Two links, side by side in one plane, join a sliding plate to the two jaws of a toy gripper. Each turns on a 5 mm post in the slide, 6 mm from the gripper's centre line, and on another in its jaw, 14 mm from the first; between the jaw's washer and the spacer under the slide there is 2.75 mm of height. With the jaws shut the links point straight ahead, and as the slide goes forward they spread; at 43 degrees each they must stop the motion by themselves, since pushed far enough beyond that the linkage would go over dead centre and jam. The slide pulls with up to 14 N and pushes with up to 25 N, shared by both. A child fits them, and 60,000 are made a year.

With 2.75 mm of height, a laser-cut piece of 2.5 mm MDF turns freely with 0.25 mm to spare.

The body is a bar with round ends, 10 mm wide, with 5.25 mm holes 14 mm apart. Shut, the two links lie with 2 mm between them. Beside each hole 2.4 mm of board is left, so a 7 N pull stresses it by 7 / (2 x 2.4 x 2.5) = 0.6 MPa.

The stop is a heel behind the slide's post. As the links spread, the heels turn inward, and at 43 degrees their flats meet on the centre line, from 3 to 5.5 mm behind the posts. The links thus stop each other, and no other piece has to be set to suit.

The heel is the same on both edges, so a link fits either way up and on either side. Its contact is only 2.5 x 2.5 mm; how it wears under hard pushes must be tested.

A child can also fit a link end for end, since its two holes are alike. A single heel would then lie at the jaw's post, and with both links so fitted nothing would stop them at 43 degrees. So the other end has the same heel, mirrored about the link's middle. At the jaw's post a heel has no work to do and reaches 8.1 mm from its hole's centre; the head of the jaw's pivot post, the nearest thing in its way, begins 12.7 mm from there, so it passes with over 4 mm to spare.

The part in FreeCAD (millimetres):

```python
"""Link. Its heel stops the opening jaws short of dead centre, however much water their pair of syringes holds. It fits either way up and either end first."""

import FreeCAD as App
import Part
from FreeCAD import Vector
from math import acos, atan2, cos, degrees, dist, radians, sin, sqrt

T = 2.5  # fibreboard, bought with its face printed
PLAY = 0.25  # between plates that move past each other
POST_D = 5
POST_HOLE = POST_D + PLAY
JAW_PIVOT = (152.5, 24)
JAW_ARM = (12, -14)  # from the pivot to the link's post
LINK_L, LINK_W = 14, 10
LINK_HEEL = (3, 5.5)  # with the jaws open the links' heels meet under the slider, from and to this far behind their posts
SLIDER_PIN = (11, 6)
JAW_RANGE = (-26, 22)


def polar(centre, radius, angle):
    return centre[0] + radius * cos(radians(angle)), centre[1] + radius * sin(radians(angle))


def bearing(a, b):
    return degrees(atan2(b[1] - a[1], b[0] - a[0]))


def touch(point, centre, radius, side):
    """Where a line from the point touches the circle."""
    return polar(centre, radius, bearing(centre, point) + side * degrees(acos(radius / dist(point, centre))))


def both_sides(*points):
    """Points on the +y side, then their mirror images on the way back."""
    return [*points, *((x, -y) for x, y in reversed(points) if y)]


def swung(point, about, angle):
    return polar(about, dist((0, 0), point), bearing((0, 0), point) + angle)


def grip_ram(angle):
    """For a jaw's angle: its link's two posts."""
    knuckle = swung(JAW_ARM, JAW_PIVOT, angle)
    pin = (knuckle[0] - sqrt(LINK_L**2 - (knuckle[1] - SLIDER_PIN[1]) ** 2), SLIDER_PIN[1])
    return pin, knuckle


spread = bearing(*grip_ram(JAW_RANGE[1]))
heel = [swung((-back, SLIDER_PIN[1]), (0, 0), spread) for back in LINK_HEEL]

tangent = touch(heel[0], (0, 0), LINK_W / 2, -1)
arc_middle = polar((0, 0), LINK_W / 2, (90 + bearing((0, 0), tangent)) / 2)
heel_outline = [Vector(x, y, 0) for x, y in both_sides((0, LINK_W / 2), arc_middle, tangent, *heel)]
half = [
    Part.Arc(*heel_outline[:3]).toShape(),
    *Part.makePolygon(heel_outline[2:-2]).Edges,
    Part.Arc(*heel_outline[-3:]).toShape(),
    Part.LineSegment(heel_outline[-1], Vector(LINK_L, -LINK_W / 2, 0)).toShape(),
]
# the same at the other end, so that no link can be fitted without its stop
other_half = [edge.rotated(Vector(LINK_L / 2, 0, 0), Vector(0, 0, 1), 180) for edge in half]
link = Part.Face(Part.Wire(half + other_half)).extrude(Vector(0, 0, T))

for x in (0, LINK_L):
    link = link.cut(Part.makeCylinder(POST_HOLE / 2, T + 2, Vector(x, 0, -1)))

result = link
Part.show(result)
```
